This piece fastens a swivel castor under furniture and carries the castor's upper ball cup. Heights are measured down from its top face, radii from the swivel axis.

- Furniture: four M6 screws, 49 to 55 mm apart lengthwise, 32 mm across. The rail is 50 mm wide, with 80 mm of length free.
- Cup below: its top is flat at 7.5 mm down, then rises at 28° into a rounded ridge of radius 3.3 mm, centred at radius 16.5 mm and 7.0 mm down. Outside the ridge it falls away at 40°.
- Kingpin on the axis: hexagon 9 mm across flats, which must not turn; head 13 mm across and 1.8 mm high, which must stay below the top face.
- Load: up to 780 N up through the ridge, a tilting moment of 18 N m, and a twist of 5.3 N m through the hexagon.
- Indoors, with damp mopping.
- 500,000 a year.

The plate has to be flat against the rail, yet reach 7.5 mm down to the cup. One dished sheet does both. I choose 2 mm DC01, which draws well: blanked, dished, pierced and dip-painted.

The underside of the dish copies the cup's 28° flank and its ridge, so the upward load passes through the ridge and not through the pin. Past the ridge the sheet falls at 6° to a radius of 20.5 mm, then rises to the flat at 23.5 mm. This leaves a stiffening ring and stays clear of the cup's steeper rim.

The kingpin's head lies in the dish, 3.7 mm below the top face. Its hexagonal hole is 9.2 mm across flats, 0.2 mm over the pin.

The outline is 71 × 46 mm. Slots of 11 × 7 mm on 51 × 32 mm take M6 screws from 46 to 56 mm apart. They lie outside the dish and keep 3.5 mm of metal to the long edges.

CAD program (FreeCAD, mm):

```python
"""Top plate. Heights run up from the floor that the castor rolls on, so the top face is at HEIGHT; x runs lengthwise, and the swivel axis is x = y = 0."""

from math import cos, radians, sin, tan

import FreeCAD as App
import Part
from FreeCAD import Vector


def polar(length, angle):
    return Vector(length * cos(radians(angle)), length * sin(radians(angle)), 0)


def slope(angle):
    return tan(radians(angle))


PLAY = 0.2
SHELF_Z = 64
BALL_D, TRACK_R, END_PLAY = 4, 2.1, 0.2  # the paint takes 0.08 of the play
UPPER_R = 16.5
SEAT = TRACK_R - BALL_D / 2 - END_PLAY / 4  # from a ball's centre to that of its track
UPPER_Z = SHELF_Z + TRACK_R - SEAT
HEIGHT, PLATE_L, PLATE_W, PLATE_T, PLATE_CORNER = 73, 71, 46, 2, 4
SLOT_L, SLOT_W, SLOTS_X, SLOTS_Y = 11, 7, 51, 32
RING_R, RING_SLOPE, RECESS_R, DISH_SLOPE, DISH_BEND = 20.5, 6, 23.5, 28, 3
FLOOR_Z = 65.5  # underside of the dish
CUP_T = 1.2
KING_AF = 9
KING_HOLE_AF = KING_AF + PLAY


def bends(corners, thick):
    """Start, middle and end of the arc at each inner corner (u, v, radius), moved to the left by thick."""
    points = [Vector(u, v, 0) for u, v, _ in corners]
    arcs = []
    for before, corner, after, (_, _, radius) in zip(points, points[1:], points[2:], corners[1:]):
        d1, d2 = (corner - before).normalize(), (after - corner).normalize()
        half = d1.getAngle(d2) / 2
        reach = radius * tan(half)
        along, inward = (d1 + d2).normalize(), (d2 - d1).normalize()
        start = corner - d1 * reach + Vector(-d1.y, d1.x, 0) * thick
        middle = corner + inward * (radius / cos(half) - radius) + Vector(-along.y, along.x, 0) * thick
        end = corner + d2 * reach + Vector(-d2.y, d2.x, 0) * thick
        arcs.append((start, middle, end))
    return arcs


def pressed(corners, thick):
    """Section of a pressing whose underside runs through the corners toward +u, level at both ends."""
    (u0, v0, _), (u1, v1, _) = corners[0], corners[-1]
    edges = []
    last = Vector(u0, v0, 0)
    for start, middle, end in bends(corners, 0):
        edges += [Part.LineSegment(last, start).toShape(), Part.Arc(start, middle, end).toShape()]
        last = end
    rim_under, rim_top = Vector(u1, v1, 0), Vector(u1, v1 + thick, 0)
    edges += [Part.LineSegment(last, rim_under).toShape(), Part.LineSegment(rim_under, rim_top).toShape()]
    last = rim_top
    for start, middle, end in reversed(bends(corners, thick)):
        edges += [Part.LineSegment(last, end).toShape(), Part.Arc(end, middle, start).toShape()]
        last = start
    axis_top = Vector(u0, v0 + thick, 0)
    edges += [Part.LineSegment(last, axis_top).toShape(), Part.LineSegment(axis_top, Vector(u0, v0, 0)).toShape()]
    # stand the section up, so that v runs along z
    return Part.Face(Part.Wire(edges)).rotated(Vector(0, 0, 0), Vector(1, 0, 0), 90)


def dish(under, fall):
    """Corners of the dish that plate and upper cup share, up to the ridge over the balls; under: depth below the plate."""
    radius = TRACK_R + CUP_T - under
    ridge = Vector(UPPER_R, UPPER_Z - SEAT, 0) + polar(radius / cos(radians((DISH_SLOPE + fall) / 2)), 90 + (DISH_SLOPE - fall) / 2)
    floor = FLOOR_Z - under
    return [(0, floor, 0), (ridge.x - (ridge.y - floor) / slope(DISH_SLOPE), floor, DISH_BEND + under), (ridge.x, ridge.y, radius)]


def plate_form():
    inner = dish(0, RING_SLOPE)
    ring_z = inner[-1][1] - (RING_R - inner[-1][0]) * slope(RING_SLOPE)
    corners = [*inner, (RING_R, ring_z, DISH_BEND), (RECESS_R, HEIGHT - PLATE_T, DISH_BEND), (PLATE_L * 0.7, HEIGHT - PLATE_T, 0)]
    return pressed(corners, PLATE_T).revolve(Vector(0, 0, 0), Vector(0, 0, 1), 360)


def slot(x, y):
    r, half = SLOT_W / 2, (SLOT_L - SLOT_W) / 2
    wire = Part.Wire([
        Part.LineSegment(Vector(x - half, y - r, 0), Vector(x + half, y - r, 0)).toShape(),
        Part.Arc(Vector(x + half, y - r, 0), Vector(x + half + r, y, 0), Vector(x + half, y + r, 0)).toShape(),
        Part.LineSegment(Vector(x + half, y + r, 0), Vector(x - half, y + r, 0)).toShape(),
        Part.Arc(Vector(x - half, y + r, 0), Vector(x - half - r, y, 0), Vector(x - half, y - r, 0)).toShape(),
    ])
    return Part.Face(wire).extrude(Vector(0, 0, HEIGHT + 1))


outline = Part.makeBox(PLATE_L, PLATE_W, HEIGHT + 1, Vector(-PLATE_L / 2, -PLATE_W / 2, 0))
outline = outline.makeFillet(PLATE_CORNER, [e for e in outline.Edges if e.BoundBox.ZLength > HEIGHT])

hexagon = Part.makePolygon([polar(KING_HOLE_AF / 2 / cos(radians(30)), 60 * (i % 6)) for i in range(7)])
outline = outline.cut(Part.Face(hexagon).extrude(Vector(0, 0, HEIGHT + 1)))

for x in (-SLOTS_X / 2, SLOTS_X / 2):
    for y in (-SLOTS_Y / 2, SLOTS_Y / 2):
        outline = outline.cut(slot(x, y))

result = plate_form().common(outline)
Part.show(result)
```
